Each of two small belt conveyors in a training cell needs a body that supports the belt and holds the line together, 80 a year. The belt is 70 mm wide and 1.5 thick and carries 51 g discs at 80 mm above the table; it runs over Ø25 drums whose axes are 680 mm apart and 66 mm above the table, with a pull of 32 N, and up to 96 N at the motor's peak. Bearing plates, feet and stops stand 80 mm apart, inner face to inner face, and fasten from the side at 68.5 mm height with M6 nuts for an 8 mm slot, at places that the user may change.

The belt's underside runs at 78.5 mm, so that is where the flat top lies. With a thickness of 20 mm the bottom comes to 58.5, and the returning belt passes 5 mm below it. The side slots then sit at mid-height, on the 68.5 mm line.

It is a hollow 6063 profile, 80 mm wide, with a T-slot in each edge, so plates, feet and stops slide along without drilled holes. Skins and the middle web are 2 mm. The section has about 480 mm² of metal, so the bed weighs 480 × 646 × 2.7 × 10⁻⁶ = 0.84 kg.

The length of 646 mm leaves 4.5 mm between each end and its drum, enough to run free. The belt meets the drum only above its axis, so from the bed's rounded edge it runs unsupported for 18 mm; a Ø40 disc bridges that, as its front edge is over the drum before its middle leaves the bed. Two square saw cuts give the length. Alone they would leave the top edges at both ends sharp, level with the drums, and the belt would scrape on them, so both are then filed to a radius of 1 mm, half the skin's thickness.

CAD program (build123d, mm):

```python
"""Conveyor bed, its length along x; the origin is the middle of the bed, 68.5 mm above the table."""

from functools import cache
from math import radians, sin, tan
from types import SimpleNamespace as Sizes
from build123d import *

SLOT = Sizes(pitch=40, mouth=8.2, lip=3, width=16, depth=9, wall=2.5, port_depth=14.5)  # 40-series profile, slot 8
BELT = Sizes(centres=680, width=70, t=1.5, top=80)
BED = Sizes(width=80, t=20, gap=17)
BED.level = BELT.top - BELT.t - BED.t / 2


class Round(float):
    """Marks a corner of a profile as a radius; a plain number there is a chamfer."""


def outline(points):
    """A face in XY through (x, y) or (x, y, corner)."""
    ends = []
    for k, (x, y, *corner) in enumerate(points):
        here = Vector(x, y)
        if not corner:
            ends.append((here, None, here))
            continue
        back, on = ((Vector(*p[:2]) - here).normalized() for p in (points[k - 1], points[(k + 1) % len(points)]))
        size, half = corner[0], radians(back.get_angle(on)) / 2
        if isinstance(size, Round):
            ends.append((here + back * (size / tan(half)), here + (back + on).normalized() * (size / sin(half) - size), here + on * (size / tan(half))))
        else:
            ends.append((here + back * size, None, here + on * size))
    edges = []
    for (first, middle, last), following in zip(ends, ends[1:] + ends[:1]):
        if middle is not None:
            edges.append(Edge.make_three_point_arc(first, middle, last))
        elif (last - first).length > 1e-6:
            edges.append(Edge.make_line(first, last))
        if (following[0] - last).length > 1e-6:
            edges.append(Edge.make_line(last, following[0]))
    return Face(Wire(edges))


def slot_points(centre, face):
    """A T-slot in the top face, passed from right to left."""
    half = [(SLOT.mouth / 2, 0), (SLOT.mouth / 2, SLOT.lip), (SLOT.width / 2, SLOT.lip), (SLOT.width / 2, SLOT.depth)]
    return [(centre + x, face - y) for x, y in half] + [(centre - x, face - y) for x, y in reversed(half)]


def quarter_turns(points, turns):
    for _ in range(turns):
        points = [(-y, x) for x, y in points]
    return points


def rectangle(x0, x1, y0, y1, *corner):
    return [(x, y, *corner) for x, y in ((x0, y0), (x1, y0), (x1, y1), (x0, y1))]


@cache
def bed_section():
    """Flat top and bottom for the belt, a slot in each edge; the top corners are rounded later, together with the ends."""
    w, t, inner = BED.width / 2, BED.t / 2, BED.width / 2 - SLOT.depth - SLOT.wall
    side = quarter_turns(slot_points(0, w), 3)
    rim = [(w, -t, Round(1)), *side, (w, t), (-w, t), *quarter_turns(side, 2), (-w, -t, Round(1))]
    return outline(rim).cut(*(outline(rectangle(x0, x1, 2 - t, t - 2)) for x0, x1 in ((-inner, -1), (1, inner)))).face()


with BuildPart() as p:
    extrude(Plane.YZ * bed_section(), BELT.centres / 2 - BED.gap, both=True)
    fillet(p.edges().group_by(Axis.Z)[-1], 1)  # the profile's long top edges, and the sawn ones that the belt runs over

result = p.part
```
